At its free end, a runway beam made of two parallel boxes needs a piece that closes the channel between them and joins the ends of the channel's floor and the bottom plate. The boxes end in bars 20 mm thick, 390 mm apart, whose outer faces are milled after welding. Heights count from the beam's underside: the bottom plate lies at 0 to 12 mm, the channel floor at 352 to 360 mm, and both stop 20 mm short of the milled faces. Nothing may rise above the beam's top at 1030 mm, where the bridge passes. The wheels' load goes down through the boxes and does not reach this piece. Yearly need: 40.

A flat plate set between the two end bars does both jobs. It is 390 mm wide to fill the gap and 920 mm high, so it stays 110 mm below the beam's top.

The thickness comes from the milling. The plate lies against the ends of bottom plate and floor, 20 mm behind the finished face. At 15 mm it stays 5 mm back, and the cutter that faces the bars never touches it or its welds.

The top and bottom edges each have a notch in the middle, 44 mm wide and 125 mm deep. No wheel load reaches the plate, so they do not weaken the beam. The plate is laser-cut from S355, like the beam that it is welded to.

CAD program (CadQuery, mm):

```python
"""Runway end plate."""

import cadquery as cq

COLUMN_TOP = 2740
CAP_T = 30
RUNWAY_W = 810
RUNWAY_LOW = COLUMN_TOP + CAP_T
BOX_W = 210
END_PLATE_TOP = 3690
END_PLATE_T = 15

CHANNEL_W = RUNWAY_W - 2 * BOX_W

x, high, key, deep = CHANNEL_W / 2, END_PLATE_TOP - RUNWAY_LOW, 22, 125
half = [(key, deep), (key, 0), (x, 0), (x, high), (key, high), (key, high - deep)]

result = (
    cq.Workplane("XY")
    .polyline(half + [(-u, v) for u, v in half[::-1]])
    .close()
    .extrude(END_PLATE_T)
)
```
